The left half of a drone's fuselage skin, closed on the centre plane by a right half; 150 a year. Datum: x left of centre, y aft of the nose, z above the floor, in mm.

- Outer lines, y: half width/keel/crown: 4: 9/227/251; 70: 60/197/314; 220: 122/164/368; 330: 135/155/391; 600: 121/153/407; 900: 85/172/380; 1215: 53/208/342, where a tail cone follows.
- Hatch openings in side view: above (41,350)-(113,271)-(503,346); above (868,340)-(1154,303); below z 238 from y 536 to 780.
- Wing tubes 28 at y 735, z 317, and 17 at y 804, z 316; leads at y 695 and 775, z 318.
- Recessed latch, y 1204 to the joint, z 270 to 294.
- 6.35 aerial sockets on the crown, y 541, 792, 1185; altimeter lead at the keel, y 1145.
- M5 leg bolts through the skin at x 59, y 418 and 474; they lean 24° from upright, inward toward the top.
- Side leads at y 1081, z 277, and, for later, y 1055, z 279.
- Landing bends it by 105 N m at y 1150. Outdoor use.

A half shell has no undercut when it is split on the centre plane, so it can be vacuum formed over one tool, which suits 150 a year far better than an injection mould over a metre long. ASA stands sunlight and takes paint.

The wall is 1.5 after forming. The skin has 1.4 to 1.7 times the area of its side view, so it needs a sheet of 2.5, which draws down to 1.8 to 1.5 on average; a sheet of 1.5 would leave only about 1. The worst section is near y 1150, where the crown is open and only a trough remains. Its section modulus is roughly 7,000 mm³, so 105 N m gives about 15 MPa, without counting any rim bonded along the opening.

The edge stays 0.09 short of the centre plane, as half of the bond line. The three openings and the latch's recess are routed in side view. The tube holes are 28.4 and 17.4, which leaves room for epoxy, and the wing leads pass holes of 18. Aerial sockets, leg bolts and the altimeter's lead get 6.5; the two side leads get 5.

The model, in CadQuery:

```python
"""Left fuselage shell."""

import math
import cadquery as cq

SEAM = 0.09  # half the bond line between two half shells
SKIN = 1.5
FAR = 400  # reach of a cut that goes right through
FULLNESS, EGG, DRAFT = 2.3, 0.1, 0.05
HULL = [(4, 9, 227, 251), (30, 34, 212, 286), (70, 60, 197, 314), (130, 91, 180, 340), (220, 122, 164, 368),
        (330, 135, 155, 391), (450, 132, 152, 404), (600, 121, 153, 407), (750, 103, 159, 397), (900, 85, 172, 380),
        (1050, 67, 189, 360), (1215, 53, 208, 342), (1400, 44, 223, 324), (1600, 37, 230, 314), (1800, 34, 236, 310)]
NOSE_Y = HULL[0][0]
JOINT_Y = 1215
WING_Z = 306
NOSE_HATCH = [(41, 350, 0), (113, 271, 18), (503, 346, 28), (503, 450, 0), (41, 450, 0)]
TOP_HATCH = [(862, 420, 0), (868, 340, 18), (1154, 303, 18), (1154, 420, 0)]
BELLY_HATCH = [(536, 120, 0), (536, 238, 18), (780, 238, 18), (780, 120, 0)]
AERIALS = [(541, 412), (792, 398), (1185, 350)]  # y, and the height of the seat: front helix, rod, rear helix
SMA_HOLE = 6.5
BLADE_LEAD = (1081, 277)  # y, z
SPARE_LEAD, BLANK_PLUG = (1055, 279), (5, 8, 0.8)  # y, z of a second lead's hole on the left, which is blanked; the hole, the plug's head and its height
BLADE_GROMMET = (5, 3, 8, 1.5)
BLISTER_Y = 1145
LEG_THICK, LEG_Z = 6, 143.5
LEG_BENDS = [(29, -24, 36), (34, 82, 36), (8, 14, 560)]  # the flat ahead of each bend, its angle downward and its inside radius
LEG_CLAMP = 19
LEG_BOLTS = 56
LEG_TOP_Y = (424, 468)
SPAR_Y = 735
SPAR_Z = WING_Z + 11
SLEEVE_D = 28
PIN_Y = 804
PIN_Z = WING_Z + 10
PIN_SLEEVE = (17, 11)
POTTING = 0.4  # room round the pins and their sleeve: a master jig sets their distance from the joiner while the epoxy cures
LOOM_Y = (695, 775)
LOOM_Z = 318
CONE_LATCH = (40, 1235, 282)
LATCH_POCKET = (-47, 31, 12)


def fair(rows, at):
    """The row at a station, on smooth curves through the given rows."""
    steps = [b[0] - a[0] for a, b in zip(rows, rows[1:])]
    k = min(max(sum(r[0] <= at for r in rows) - 1, 0), len(rows) - 2)
    t, row = (at - rows[k][0]) / steps[k], []
    for column in list(zip(*rows))[1:]:
        rates = [(b - a) / h for a, b, h in zip(column, column[1:], steps)]
        inner = [(p * g + q * h) / (h + g) for p, q, h, g in zip(rates, rates[1:], steps, steps[1:])]
        slopes = [2 * rates[0] - inner[0], *inner, 2 * rates[-1] - inner[-1]]
        a, b, p, q = column[k], column[k + 1], slopes[k] * steps[k], slopes[k + 1] * steps[k]
        row.append((1 + 2 * t) * (1 - t) ** 2 * a + t * (1 - t) ** 2 * p + t * t * (3 - 2 * t) * b + t * t * (t - 1) * q)
    return row


def spaced(a, b, count, bias=1.0):
    """Values from a to b; a bias over 1 crowds them toward a."""
    return [a + (b - a) * (k / (count - 1)) ** bias for k in range(count)]


def root_of(rising, low, high):
    """Where a rising function passes zero."""
    for _ in range(24):
        low, high = ((low + high) / 2, high) if rising((low + high) / 2) < 0 else (low, (low + high) / 2)
    return low


def spline(points):
    return cq.Edge.makeSpline(points, parameters=list(range(len(points))))


def ring(a, b):
    """A closed wire round two curves that run side by side, each given by its points."""
    return cq.Wire.assembleEdges(
        [spline(a), cq.Edge.makeLine(a[-1], b[-1]), spline(b), cq.Edge.makeLine(b[0], a[0])])


def hull_spot(rows, y, turn):
    """A point on the left side of an egg-section body: turn is 0 at the crown and pi at the keel."""
    half, keel, crown = fair(rows, y)
    radius = (abs(math.sin(turn)) ** FULLNESS + abs(math.cos(turn)) ** FULLNESS) ** (-1 / FULLNESS)
    s, c = radius * math.sin(turn), radius * math.cos(turn)
    return cq.Vector(half * s * (1 - EGG * c), y, (keel + crown) / 2 + (crown - keel) / 2 * c * (1 - DRAFT * s))


def hull_normal(rows, y, turn):
    along = hull_spot(rows, y + 0.1, turn) - hull_spot(rows, y - 0.1, turn)
    return (hull_spot(rows, y, turn + 0.01) - hull_spot(rows, y, turn - 0.01)).cross(along).normalized()


def hull_inside(rows, y, turn, inset):
    """The point of the section at y that lies inset under the skin."""
    normal = hull_normal(rows, y, turn)
    across = cq.Vector(normal.x, 0, normal.z)
    return hull_spot(rows, y, turn) - across * (inset / across.Length**2)


def hull_points(rows, y, inset=0.0, seam=0.0):
    points = [hull_inside(rows, y, turn, inset) for turn in spaced(0, math.pi, 17)]
    return [cq.Vector(seam, y, points[0].z), *points[1:-1], cq.Vector(seam, y, points[-1].z)]


def turn_at(rows, y, z):
    return root_of(lambda turn: z - hull_spot(rows, y, turn).z, 0, math.pi)


def half_shell(rows, stations, wall):
    """The left half of a body's skin."""
    return cq.Solid.makeLoft([ring(*[hull_points(rows, y, d, SEAM) for d in (0, wall)]) for y in stations])


def across(corners):
    """A side view with corners (y, z, radius), carried across the aircraft."""
    body = (cq.Workplane("YZ").workplane(offset=-FAR)
            .polyline([c[:2] for c in corners]).close().extrude(2 * FAR))
    for y, z, radius in corners:
        if radius:
            body = body.edges(cq.selectors.NearestToPointSelector((0, y, z))).fillet(radius)
    return body


def leg_path():
    """The middle of the bow's left half, seen from the front: (length along it, x, z, heading) at the end of each stretch."""
    path = [(0, 0, LEG_Z, 0)]
    for flat, angle, radius in LEG_BENDS:
        middle = math.copysign(radius + LEG_THICK / 2, angle)
        path.append(leg_on(path[-1], flat))
        path.append(leg_on(path[-1], math.radians(angle) * middle, middle))
    return path


def leg_on(start, length, radius=None):
    s, x, z, heading = start
    a = math.radians(heading)
    if radius is None:
        return s + length, x + length * math.cos(a), z + length * math.sin(a), heading
    b = a - length / radius
    return s + length, x + radius * (math.sin(a) - math.sin(b)), z + radius * (math.cos(b) - math.cos(a)), math.degrees(b)


LEG = leg_path()
LEG_Y = sum(LEG_TOP_Y) / 2
SHELL_STATIONS = spaced(NOSE_Y, JOINT_Y - SEAM, 36, 1.5)
CONE_POCKET = (CONE_LATCH[1] - LATCH_POCKET[1], CONE_LATCH[1] - LATCH_POCKET[0], CONE_LATCH[2] - LATCH_POCKET[2], CONE_LATCH[2] + LATCH_POCKET[2])
SHELL_HOLES = [(SPAR_Y, SPAR_Z, SLEEVE_D + 0.4), (PIN_Y, PIN_Z, PIN_SLEEVE[0] + POTTING), *[(y, LOOM_Z, 18) for y in LOOM_Y]]


def window(u0, u1, v0, v1, radius=3):
    return [(u0, v0, radius), (u1, v0, radius), (u1, v1, radius), (u0, v1, radius)]


def shell_drilling():
    """Holes drilled in the left fuselage half: the point on the skin, the direction and the diameter."""
    up = cq.Vector(0, 0, 1)
    holes = [(cq.Vector(0, y, fair(HULL, y)[2]), up, SMA_HOLE) for y, _ in AERIALS]
    _, x, z, heading = leg_on(LEG[2], LEG_CLAMP)
    a = math.radians(heading)
    leg_up = cq.Vector(-math.sin(a), 0, math.cos(a))
    for end in (-1, 1):
        bolt = cq.Vector(x, LEG_Y + end * LEG_BOLTS / 2, z) + leg_up * (LEG_THICK / 2 + 5)
        holes.append((bolt, leg_up, 6.5))
    holes.append((cq.Vector(0, BLISTER_Y, fair(HULL, BLISTER_Y)[1]), up, 6.5))
    for (y, z), d in ((BLADE_LEAD, BLADE_GROMMET[0]), (SPARE_LEAD, BLANK_PLUG[0])):
        turn = turn_at(HULL, y, z)
        holes.append((hull_spot(HULL, y, turn), hull_normal(HULL, y, turn), d))
    return holes


part = cq.Workplane(obj=half_shell(HULL, SHELL_STATIONS, SKIN))

for corners in (NOSE_HATCH, TOP_HATCH, BELLY_HATCH, window(*CONE_POCKET)):
    part = part.cut(across(corners))

for y, z, d in SHELL_HOLES:
    part = part.cut(cq.Workplane("YZ").center(y, z).circle(d / 2).extrude(FAR))

for spot, normal, d in shell_drilling():
    plane = cq.Plane(origin=spot - normal * 6, normal=normal)
    part = part.cut(cq.Workplane(plane).circle(d / 2).extrude(12))

result = part
```
